A hand-set camera holder on a small robot is braked by pressing its end on a wall, and one elastic part on the same pin has to supply that push, between 10 and 15 N. The pin is 2 mm across, with 1.4 mm tips. Measured along it from the holder's near end, which is 4.4 mm across, the part has 4.3 mm up to a PTFE washer of 5 mm; around it there is room for 5.5 mm. It must turn with the pin and slip on the washer, and keep its push for years at room temperature. The yearly need is 1,000.

A coil spring of this size would do, but its end can dig into the washer. A piece of silicone tube, 70 Shore A, has flat ends, grips the pin by itself and keeps its elasticity well. It is simply cut to length, with no tool.

The length is 5.3 mm, so the 4.3 mm gap squeezes it by 1 mm, or 19%. The tube is 4 mm outside and 1.6 inside, a section of 10.6 mm². With a modulus of about 6 MPa the push is 10.6 x 0.19 x 6 = 12 N, in the middle of the range.

The bore is 0.4 mm smaller than the pin, so the sleeve turns with it, yet larger than the pin's tip, which leads it on. Stretched and squeezed it swells to about 4.5 mm, well inside the room.

The part in OpenSCAD (millimetres):

```openscad
// Friction sleeve.

$fn = 96;

WALL_OUT = 12.2;
BARREL_L = 15.2;
SLEEVE_D = 4;  // it swells to the barrel's size on the pin
// the sleeve grips the pin, and presses the barrel's end on the right wall, which brakes it
SLEEVE_SQUEEZE = 1;
SLEEVE_BORE = 1.6;
WASHER_T = 0.3;
SLEEVE_L = WALL_OUT - WASHER_T - BARREL_L / 2 + SLEEVE_SQUEEZE;
eps = 0.01;

module sleeve() {
    difference() {
        cylinder(d = SLEEVE_D, h = SLEEVE_L);
        translate([0, 0, -eps])
            cylinder(d = SLEEVE_BORE, h = SLEEVE_L + 2 * eps);
    }
}

sleeve();
```
